A tilting sensor yoke has a servo on one side and needs a bearing on the other; this part holds that bearing. Datum: the tilt axis, x forward, z up.

The bearing is a brass bush, 4.95 mm across, that turns with the yoke. Between the yoke's side and the bush's flange there is 4.2 mm. The part stands on a ledge at z −36.5 with its rear edge against a shoulder at x −10. Two 2.9 mm tapping screws clamp it there at x ±5, z −32. Ledge and shoulder have to put the bore on the servo's axis.

If the yoke jams at full servo torque, the bush pushes with up to 8 N in any direction square to the axis. Indoor use, two a year.

This is a flat plate whose edges matter, so I laser-cut it from 3 mm acrylic. The foot is 36.5 mm below the bore and the rear edge 10 mm behind it, and those two edges set the position. The screw holes are 3.2 mm, loose enough not to fight them.

In the 4.2 mm gap, 3 mm of plate leaves 1.2 mm of end play in all. The bore is reamed to 5 mm, a running clearance of 0.05 on the bush. The outline is 20 mm wide and ends 9.5 mm above the axis, which leaves 7 mm round the bore.

A jam puts 8 N at 32 mm above the screws, 256 N mm. Across the two holes the section is about 150 mm³, so the stress is 1.7 MPa, and acrylic is strong enough.

The part in FreeCAD (millimetres):

```python
"""Pivot cheek, drawn flat with its bore at the origin: x is forward, y is up (the brief's z) and z runs along the tilt axis."""

import FreeCAD as App
import Part
from FreeCAD import Vector

TAPPER_CLEAR = 3.2  # for tapping screws 2.9
UPPER_Z = 141
TILT_Z = 192.5
SERVO_W = 20
SERVO_HOLE_Y = 5
SPLINE_H = 4.2
PAN_COLLAR = 10.8
TILT_L = 38
TILT_AXIS = 9.5
TILT_PITCH = 45
TILT_LOW_HOLE = TILT_AXIS - TILT_L / 2 - TILT_PITCH / 2
PAN_HORN_TOP = PAN_COLLAR + SPLINE_H
FLOOR_Z0 = UPPER_Z + PAN_HORN_TOP - TILT_Z
CHEEK_T = 3
CHEEK_CORNER = 1
CHEEK_BORE = 5

cheek = Part.makeBox(SERVO_W, TILT_AXIS - FLOOR_Z0, CHEEK_T, Vector(-SERVO_W / 2, FLOOR_Z0, 0))
corners = [e for e in cheek.Edges if e.BoundBox.ZLength > CHEEK_T / 2]
cheek = cheek.makeFillet(CHEEK_CORNER, corners)

holes = [Part.makeCylinder(CHEEK_BORE / 2, CHEEK_T + 2, Vector(0, 0, -1))]
for side in (-1, 1):
    holes.append(Part.makeCylinder(TAPPER_CLEAR / 2, CHEEK_T + 2, Vector(side * SERVO_HOLE_Y, TILT_LOW_HOLE, -1)))
cheek = cheek.cut(holes)

result = cheek
Part.show(result)
```
